A submarine's diving planes are turned by servos through cranks and levers with 60 mm arms. The link between them is needed in two places, and one design should serve both.

- Place one: two arms, pins 200 mm apart.
- Place two: three arms, pins in line at 0, 100 and 200 mm, driven at the middle one.
- Pins: stainless 316 shoulder screws, 10 mm across, with 10 mm between lever and head.
- Worst force: 4.5 kN at a pin, at the end of travel.
- Shafts up to 35 mm across run through the link's plane, and their axes come within 45 mm of the line of pins.
- Slow swinging in sea water, with no grease.
- Two a year.

One flat link with three eyes covers both places; where only two arms exist, the middle eye stays empty. It is cut from 9.53 mm plate, which leaves about 0.5 mm of side play on a 10 mm shoulder.

Phosphor bronze is chosen for the pins' sake: stainless on stainless would gall without grease. The eyes are reamed to 10.1 mm after cutting, because they are the bearings.

The link is 24 mm wide with round ends. At an eye that leaves (24 − 10.1) × 9.53 = 132 mm², so 4.5 kN gives 34 MPa. The pin presses with 4,500 / (10 × 9.53) = 47 MPa. The nearest shaft still clears the edge by about 15 mm. A straight bar this stocky over 200 mm is far from buckling.

The part in CadQuery (millimetres):

```python
"""Plane link."""

import cadquery as cq

T10 = 9.53
LINK_W = 24
STERN_PLANE_Z = 100

LINK_EYES = (0, STERN_PLANE_Z, 2 * STERN_PLANE_Z)
EYE_D = 10.1


def link(eyes):
    return (
        cq.Workplane("XY")
        .center(eyes[-1] / 2, 0)
        .slot2D(eyes[-1] + LINK_W, LINK_W)
        .extrude(T10)
        .cut(
            cq.Workplane("XY")
            .pushPoints([(x, 0) for x in eyes])
            .circle(EYE_D / 2)
            .extrude(T10)
        )
    )


result = link(LINK_EYES)
```
